- 18,000 a year: three on each motorcycle exhaust header, 120° apart.
- Each holds one end of a tension spring that keeps the next pipe seated.
- Datum: the tube's outlet end and axis. The tube is 57.15 mm outside and straight for 32 mm from that end; the hook is fixed there for good.
- The spring pulls with 100 N toward the outlet, parallel to the axis. It must pass over a sleeve lip 32.5 mm from the axis, and its eye must not slip off.
- The tube's wall reaches about 500 °C.

A bent wire does this with no tooling beyond a wire former. I use 304, which welds to an exhaust tube and stands the heat. Two feet, 20 mm apart, lie straight along the tube for 9 mm and are welded up to their heels. Between them the wire rises in a V that leans toward the outlet at 60° to the tube, so the pull draws the spring's eye into the bend at its top.

Centre to centre, that top is 10.7 mm above the feet. It lies 39.6 mm from the axis, so the wire's underside is 5 mm higher than the lip. The height is also the lever: 100 x 10.7 / 2 = 535 N mm in each leg. In 4 mm wire that is 85 MPa; in 3 mm wire it would be 202 MPa. At 500 °C annealed 304 may yield at little over 90 MPa, so 4 mm is the least I accept, and the weld must reach the heels.

Bends have a 6 mm centre-line radius, which is one wire diameter inside.

The model, in CadQuery:

```python
"""Spring hook.

The origin is midway between the feet's free ends, on the level of their centre lines:
28 mm from the tube's outlet end and 28.9 mm from its axis.
X points toward the outlet, parallel to the axis, and Z away from the tube.
"""

import math
import cadquery as cq

HOOK_WIRE, HOOK_BEND = 4, 6
HOOK_FOOT, HOOK_SPAN, HOOK_RISE, HOOK_LEAN = 13, 20, 19.5, 60
HOOK_APEX = cq.Vector(
    HOOK_FOOT + HOOK_RISE * math.cos(math.radians(HOOK_LEAN)),
    0,
    HOOK_RISE * math.sin(math.radians(HOOK_LEAN)),
)
HOOK_CORNERS = [
    cq.Vector(0, -HOOK_SPAN / 2, 0),
    cq.Vector(HOOK_FOOT, -HOOK_SPAN / 2, 0),
    HOOK_APEX,
    cq.Vector(HOOK_FOOT, HOOK_SPAN / 2, 0),
    cq.Vector(0, HOOK_SPAN / 2, 0),
]


def hook_line():
    edges = []
    start = HOOK_CORNERS[0]
    for before, corner, after in zip(HOOK_CORNERS, HOOK_CORNERS[1:], HOOK_CORNERS[2:]):
        back = (before - corner).normalized()
        ahead = (after - corner).normalized()
        half = back.getAngle(ahead) / 2
        setback = HOOK_BEND / math.tan(half)
        bend_start = corner + back * setback
        bend_middle = corner + (back + ahead).normalized() * (HOOK_BEND / math.sin(half) - HOOK_BEND)
        bend_end = corner + ahead * setback
        edges.append(cq.Edge.makeLine(start, bend_start))
        edges.append(cq.Edge.makeThreePointArc(bend_start, bend_middle, bend_end))
        start = bend_end
    edges.append(cq.Edge.makeLine(start, HOOK_CORNERS[-1]))
    return cq.Wire.assembleEdges(edges)


path = hook_line()
hook = (
    cq.Workplane("YZ", origin=HOOK_CORNERS[0].toTuple())
    .circle(HOOK_WIRE / 2)
    .sweep(path)
)

result = hook
```
